- Visible top cover of a round floor-cleaning robot. It also keeps a sliding turret and a rocking key pad from lifting out.
- Datum: robot centre, on the shell's flat top; X ahead, heights upward.
- Turret: a ring of radius 44.8 passes up through the cover and slides 1.4 rearward. Its foot, 104 long and 96 wide, lies 0.2 below the datum.
- Key pad: an oval 51 × 18, long side along X, centred at X 102. Its 2 mm trunnions reach 12.5 to each side, 0.1 below the datum.
- The shell has three slots, 3.6 × 2.6 and 2.8 deep, at (120, 70), (120, -70) and (-130, 0), all pointing at the centre.
- A sprue stub under 0.6 high stands on the shell at (62, 0).
- The bumper's inner lip, radius 161.5, moves 4 rearward in a knock.
- The lidar looks out from 6 above the datum.
- Indoors, handled daily; 60,000 a year.

This is a thin cover that must look clean and hold two moving parts down. ABS, injection moulded, suits the visible face. A wide gate on the edge keeps sprue marks off it.

The plate is 2 thick, well under the lidar's view. Its radius is 156: a knocked bumper brings its lip in to 157.5, so 1.5 remains. The round opening has a radius of 46.4, the ring's 44.8 plus 1.4 travel and 0.2 play. The turret's foot still reaches 1.6 under the plate at the sides. The key opening is 52 × 19, so the plate covers the last 3 mm of each trunnion.

Three 2.4 pegs, 2.8 long, enter the shell's slots. Because the slots point at the centre, the plate may shrink by up to 0.6 at a peg and still stay centred. The pegs only locate the plate: glue on the shell's flat top holds it down, kept clear of the turret's foot and the key pad's trunnions. Solid pegs would be 0.4 thicker than the plate, and likely to leave sink marks in the visible face. So each has a 1.2 hole, 2.8 deep, from its tip, which leaves a wall of 0.6. A pocket 8 across and 0.6 deep clears the sprue stub. The outer top edge has a 0.5 chamfer.

CAD program (build123d, mm):

```python
"""Top plate. Heights count from the floor: the brief's datum, the shell's flat top, lies at Z 78."""

import math
from build123d import *

DRAFT = 1
SHELL_WALL = 2.8
PLAY = 0.2  # between moulded faces that slide
GATE_ROOM_W, GATE_ROOM_DEPTH = 8, 0.6  # a pocket in which the stub of a neighbour's gate stands free
TOP_Z = 78
CEILING_Z = TOP_Z - SHELL_WALL
PLATE_R, PLATE_T = 156, 2
PLATE_Z = TOP_Z + PLATE_T
PLATE_PEGS = [(120, 70), (120, -70), (-130, 0)]
SHELL_SPRUE_AT = (62, 0)
RING_R = 44.8
TURRET_TRAVEL = 1.4
KEY_X = 102
KEY_L = 50
KEY_W = 17
KEY_GAP = 1


def polar(r, angle, centre=(0, 0)):
    return centre[0] + r * math.cos(math.radians(angle)), centre[1] + r * math.sin(math.radians(angle))


def disc(at, d):
    return Face(Wire.make_circle(d / 2, Plane((*at, 0))))


def discs(points, d):
    return [disc(at, d) for at in points]


def link(a, da, b, db=None):
    """Two circles and the tangents between them."""
    ra, rb = da / 2, (db or da) / 2
    way = math.degrees(math.atan2(b[1] - a[1], b[0] - a[0]))
    turn = math.degrees(math.acos((ra - rb) / math.dist(a, b)))
    a1, a2, b1, b2 = polar(ra, way + turn, a), polar(ra, way - turn, a), polar(rb, way + turn, b), polar(rb, way - turn, b)
    return Face(Wire([Edge.make_line(a2, b2), Edge.make_three_point_arc(b2, polar(rb, way, b), b1),
                      Edge.make_line(b1, a1), Edge.make_three_point_arc(a1, polar(ra, way + 180, a), a2)]))


def oval(at, length, width):
    reach = abs(length - width) / 2
    way = 0 if length > width else 90
    return link(polar(-reach, way, at), min(length, width), polar(reach, way, at))


def prism(face, z0, z1, draft=DRAFT, on=Plane.XY):
    """The face drawn from z0 to z1. It has its own size at z0 and narrows toward z1; a negative draft widens it."""
    solid = Solid.extrude(Pos(Z=z0) * face.faces()[0], (0, 0, z1 - z0))
    if draft:
        sides = [side for side in solid.faces() if abs(side.normal_at().Z) < 0.5]
        solid = solid.draft(sides, Plane((0, 0, z0), z_dir=(0, 0, z1 - z0)), draft)
    return on.location * solid


def pad(faces, z0, z1, draft=DRAFT, on=Plane.XY, mode=Mode.ADD):
    add([prism(face, z0, z1, draft, on) for face in (faces if isinstance(faces, list) else [faces])], mode=mode)


def pocket(faces, z0, z1, draft=DRAFT, on=Plane.XY):
    pad(faces, z0, z1, draft, on, Mode.SUBTRACT)


def holes(points, d, z0, z1, on=Plane.XY):
    pocket(discs(points, d), z0, z1, 0, on)


def turned(section, arc=360, start=0):
    """The section (radius, height), turned about Z."""
    return Rot(Z=start) * Solid.revolve(Face(Wire.make_polygon([(r, 0, z) for r, z in section])), arc, Axis.Z)


bore = RING_R + TURRET_TRAVEL + PLAY
with BuildPart() as plate:
    add(turned([(bore, TOP_Z), (PLATE_R, TOP_Z), (PLATE_R, PLATE_Z - 0.5), (PLATE_R - 0.5, PLATE_Z), (bore, PLATE_Z)]))
    pocket(oval((KEY_X, 0), KEY_L + 2 * KEY_GAP, KEY_W + 2 * KEY_GAP), TOP_Z, PLATE_Z, 0)
    pad(discs(PLATE_PEGS, 2.4), TOP_Z, CEILING_Z, 0)  # locating pegs
    holes(PLATE_PEGS, 1.2, CEILING_Z, TOP_Z)  # cored out, against sink marks in the visible face
    holes([SHELL_SPRUE_AT], GATE_ROOM_W, TOP_Z, TOP_Z + GATE_ROOM_DEPTH)  # over the shell's sprue

result = plate.part
```
